The moving part of a toy boiler's safety valve holds a 2.5 x 1.5 mm O-ring down in a 90 degree cone, 6 mm wide at the valve body's top face, above a 3.5 mm bore. Below that face, the spring's upper stop lies at 11 mm, and the spring must be held at 12.5 mm long, where it pulls with 2.25 N; it rests on a retainer with a 1.85 mm hole, 2.5 mm thick in all, of which 1 mm is a spigot inside the spring. The stem lifts 1.5 mm at 1.5 bar, in steam at 120 C, and the ring keeps whatever presses on it 0.6 mm above the body. The owner must not be able to alter the setting, and the tip should touch the water of a correct fill, 25 to 26 mm below the body's top; 1,000 a year.

The setting depends on one length, so I fix it with a shoulder. Under the head the 2.5 mm stem runs 0.6 + 11 + 12.5 - 1 = 23.1 mm to that shoulder. The retainer sits against it on a 1.8 mm tenon, 2.5 mm long, whose tail is peened to 2.7 mm. There is no nut to turn.

Peening needs ductile metal, so the stem is turned from C260 and not from free-cutting brass.

The 8.5 mm head covers the cone and presses the ring down. It is 1.5 mm thick, with a 5 mm dome on top. Round the stem the bore leaves 0.5 mm all the way for steam to escape.

With its 0.6 mm peened tail, the tip ends 25.6 mm below the body's top, so the stem also serves as a dipstick.

The part in FreeCAD (millimetres):

```python
"""Valve stem; z runs up from the underside of the head, 0.6 mm above the valve body's top face."""

import FreeCAD as App
import Part
from FreeCAD import Vector

IN = 25.4
BREAK = 0.3  # chamfer of turned edges
BOILER_D = 1.75 * IN
BOILER_Z = 75
BOILER_TOP = BOILER_Z + BOILER_D / 2
VALVE_H = 7
HEAD_D = 8.5
HEAD_H = 1.5
DOME_D = 5
FILLER_L = 6
BUSH_FLANGE = 1
CHAMBER_H = 2
HEAD_GAP = 0.6
STEM_D, TENON_D, PEEN_D, PEEN_H = 2.5, 1.8, 2.7, 0.6  # peened over the retainer, so that the setting cannot be altered
RETAINER_T = 1.5
SPIGOT_H = 1
VALVE_SPRING = dict(wire=0.5, outer=5, active_coils=12, free_length=17, fitted_length=12.5)  # lifts at 1.1 bar
WASHER_T = 1
WASHER_SQUEEZE = 0.15
VALVE_Z = BOILER_TOP + BUSH_FLANGE + WASHER_T - WASHER_SQUEEZE
STEM_Z = VALVE_Z + VALVE_H + HEAD_GAP
CHAMBER_Z = VALVE_Z - FILLER_L + CHAMBER_H
RETAINER_Z = CHAMBER_Z - VALVE_SPRING["fitted_length"]  # a dipstick: the two-thirds fill of 105 ml just wets the tip
STEM_L, TENON_L = STEM_Z - RETAINER_Z - SPIGOT_H, SPIGOT_H + RETAINER_T

tail_d = PEEN_D
tail_h = PEEN_H

head = Part.makeCylinder(HEAD_D / 2, HEAD_H - BREAK)
head_break = Part.makeCone(HEAD_D / 2, HEAD_D / 2 - BREAK, BREAK, Vector(0, 0, HEAD_H - BREAK))
dome = Part.makeSphere(DOME_D / 2, Vector(0, 0, HEAD_H), Vector(0, 0, 1), 0, 90, 360)
shank = Part.makeCylinder(STEM_D / 2, STEM_L, Vector(0, 0, -STEM_L))
tenon = Part.makeCylinder(TENON_D / 2, TENON_L, Vector(0, 0, -STEM_L - TENON_L))
tail = Part.makeCylinder(tail_d / 2, tail_h, Vector(0, 0, -STEM_L - TENON_L - tail_h))

stem = head.multiFuse([head_break, dome, shank, tenon, tail]).removeSplitter()

result = stem
Part.show(result)
```
